- The upright of a robot's pedestal. It joins a floor plate to a top plate, both horizontal and 384 mm apart, and is welded to both.
- Top plate: 340 mm square. Four M16 threads go through it on a 270 mm square about the centre and must stay clear of the column.
- Load at the top in normal running: 2,900 N m of tilting, 1.7 kN sideways and 3 kN down. In a crash: 5,000 N m of tilting, 4 kN sideways and 5,400 N m of twist.
- Stiffness matters more than strength: the top may tilt by no more than 0.2 mm per metre in normal running.
- Indoors, in a welding shop.
- Yearly need: 600.

Tilt decides the section. A square tube of 200 mm with an 8 mm wall has a second moment of area of about 36 × 10⁶ mm⁴. Over 384 mm the top then tilts by (2.9 × 10⁶ × 384 + 1,700 × 384² / 2) / (210,000 × 36 × 10⁶), about 0.16 mm per metre. A 100 mm tube with the same wall would tilt some nine times as much and miss the limit. Even in a crash, bending over a corner gives only about 24 MPa and the twist about 9 MPa of shear, so plain S235 will do.

The screws stand on the tube's diagonals, 48 mm clear of its corners, which leaves room for the weld.

Standard tube needs only two square saw cuts to length. It is welded between the plates and painted with them. A closed section also carries the twist well.

The part in build123d (millimetres):

```python
"""Column."""

from build123d import *

PEDESTAL_HEIGHT = 420
FLOOR_THICK = 16
COLUMN, COLUMN_WALL, COLUMN_CORNER = 200, 8, 16
TOP_THICK = 20

with BuildPart() as column:
    with BuildSketch():
        RectangleRounded(COLUMN, COLUMN, COLUMN_CORNER)
        RectangleRounded(COLUMN - 2 * COLUMN_WALL, COLUMN - 2 * COLUMN_WALL, COLUMN_CORNER - COLUMN_WALL, mode=Mode.SUBTRACT)
    extrude(amount=PEDESTAL_HEIGHT - FLOOR_THICK - TOP_THICK)

result = column.part
```
